- An upright chain outside an unloading table's near rail drives one roller. A removable guard covers its front, sides and top. Close it from behind and below with a part that stays in place when the guard comes off.
- Datum: the edges of the rail's flanges y = 0, outward positive; roller axis x = 0; floor z = 0. The flange edges lie at z = 520 to 528 and 652 to 660.
- The roller's shaft, 50 mm thick, comes through at z = 717.2. Its sprocket starts at y = 5.
- The gearmotor's shaft is at z = 279.5 and is let down by up to 20 mm as the chain wears. Its sprocket, 120 mm across, goes in from behind. A round flange on the gearmotor, 200 mm across, ends at y = -3.
- The guard is 150 mm wide inside. Its front's outer face is at y = 86, its lid's underside at z = 793, its lower edge at z = 172.
- Stray shot, up to 1.5 mm, must drain.
- 20 a year.

This is a back plate with a floor, so one bend in 2 mm S235 sheet makes it. It is laser-cut, welded across the edges of the rail's flanges and painted, and it stays there when the guard is taken off.

The back is 148 mm wide and ends at z = 792, so the guard passes it with 1 mm at each side, and the guard's lid lies 1 mm higher. It lies within y = 0 to 2, which leaves 3 mm to the roller's sprocket.

Two openings pass the shafts. The upper is 58 mm, 4 mm clear all round the roller's shaft. The lower is a slot 130 mm wide and 150 mm high: it passes the 120 mm sprocket and gives the 20 mm of take-up. The gearmotor's flange covers this slot at both ends of that travel, so it needs no cover of its own.

The floor reaches out to the guard's front. It lies 4 mm below the guard's edge, and shot runs out through that gap.

The part in build123d (millimetres):

```python
"""Outfeed drive shield. Welded across the near rail's edges, it shuts the guard from behind and below"""

from math import atan2, cos, degrees, dist, radians, sin, tan
from build123d import *

SHAFT_D = 50
PILLOW_HEIGHT = 57.2
CHAIN_12B = (19.05, 12.07, 11, 16)
SPROCKET_TEETH = 18
ROLLER_LINKS = 52
DRIVE_LINKS = 84
PITCH = (ROLLER_LINKS - SPROCKET_TEETH) / 2 * CHAIN_12B[0]  # whole links lie taut from roller to roller
RAIL_TOP = 660
ROLLER_Z = RAIL_TOP + PILLOW_HEIGHT
OUTFEED_GUARD_DEPTH = 84
OUTFEED_GUARD_HALF = 75
DRIVE_SIDE = ((DRIVE_LINKS - SPROCKET_TEETH) * CHAIN_12B[0] - PITCH) / 2
DRIVE_Z = ROLLER_Z - round((DRIVE_SIDE ** 2 - PITCH ** 2 / 4) ** 0.5, 1)  # with a new chain; taken from the machine's other drives, whose 84 links run over two rollers. The upright chain here has 64
DRIVE_TAKE_UP = 20
GUARD_T = 2
GUARD_TOP = 808
ROLLER_GAP = 4
SKIRT_HOLE = 130
SKIRT_LOW, SKIRT_DRAIN = 172, 4  # the guard's lower edge, and the gap under it by which stray shot leaves
CUT = Mode.SUBTRACT
WAYS = {"X": (1, 0, 0), "Y": (0, 1, 0), "Z": (0, 0, 1)}


def across(axis, at):
    """The sketch plane square to an axis; its coordinates are (y, z), (x, z) or (x, y)."""
    return {"X": Plane.YZ.offset(at), "Y": Plane.XZ.offset(-at), "Z": Plane.XY.offset(at)}[axis]


def radial(r, angle, about=(0, 0)):
    return about[0] + r * cos(radians(angle)), about[1] + r * sin(radians(angle))


def heading(a, b):
    return degrees(atan2(b[1] - a[1], b[0] - a[0]))


def rectangle(u0, u1, v0, v1, r=0):
    return [(u0, v0, r), (u1, v0, r), (u1, v1, r), (u0, v1, r)]


def outline(plane, corners):
    """A sketch through corners (u, v) or (u, v, radius)."""
    ends = []
    for before, p, after in zip([corners[-1], *corners], corners, [*corners[1:], corners[0]]):
        r = p[2] if len(p) > 2 else 0
        turn = (heading(p, after) - heading(before, p) + 180) % 360 - 180
        reach, rise = r * tan(radians(abs(turn) / 2)), r / cos(radians(turn / 2)) - r
        inward = heading(before, p) + turn / 2 + (90 if turn > 0 else -90)
        ends.append((radial(reach, heading(p, before), p), radial(rise, inward, p), radial(reach, heading(p, after), p)))
    with BuildSketch(plane) as sketch:
        with BuildLine():
            for (a, middle, b), following in zip(ends, [*ends[1:], ends[0]]):
                if dist(a, b) > 1e-6:
                    ThreePointArc(a, middle, b)
                if dist(b, following[0]) > 1e-6:
                    Line(b, following[0])
        make_face()
    return sketch.sketch


def prism(axis, corners, a, b, mode=Mode.ADD):
    extrude(outline(across(axis, a), corners), amount=b - a, dir=WAYS[axis], mode=mode)


def rounds(axis, centres, d, a, b, bore=0, mode=Mode.ADD):
    with BuildSketch(across(axis, a)) as sketch:
        with Locations(*centres):
            Circle(d / 2)
            if bore:
                Circle(bore / 2, mode=CUT)
    extrude(sketch.sketch, amount=b - a, dir=WAYS[axis], mode=mode)


def holes(axis, centres, d, a, b):
    rounds(axis, centres, d, a, b, mode=CUT)


def sheet_section(line, t):
    """Bent sheet of thickness t on the left of a line; a corner's third figure is its inside radius, 1.5 t if left out."""
    near, far = [line[0]], [radial(t, heading(*line[:2]) + 90, line[0])]
    for before, p, after in zip(line, line[1:], line[2:]):
        r = p[2] if len(p) > 2 else 1.5 * t
        turn = (heading(p, after) - heading(before, p) + 180) % 360 - 180
        near.append((*p[:2], r + t * (turn > 0)))
        far.append((*radial(t / cos(radians(turn / 2)), heading(before, p) + turn / 2 + 90, p), r + t * (turn < 0)))
    return [*near, line[-1], radial(t, heading(*line[-2:]) + 90, line[-1]), *far[::-1]]


def folded(axis, line, t, a, b):
    prism(axis, sheet_section(line, t), a, b)


def drive_slot(a, b):
    """It passes the gearmotor's sprocket and leaves room for the take-up."""
    r = SKIRT_HOLE / 2
    prism("Y", rectangle(-r, r, DRIVE_Z - DRIVE_TAKE_UP - r, DRIVE_Z + r, r), a, b, CUT)


def drive_shield(back, reach, top, half):
    """The back plate behind the guard, and the floor under it."""
    floor = SKIRT_LOW - SKIRT_DRAIN
    folded("X", [(reach, floor), (back, floor), (back, top)], GUARD_T, -half, half)


with BuildPart() as part:
    drive_shield(GUARD_T, OUTFEED_GUARD_DEPTH + GUARD_T, GUARD_TOP - 16, OUTFEED_GUARD_HALF - 1)
    drive_slot(0, GUARD_T)
    holes("Y", [(0, ROLLER_Z)], SHAFT_D + 2 * ROLLER_GAP, 0, GUARD_T)

result = part.part
```
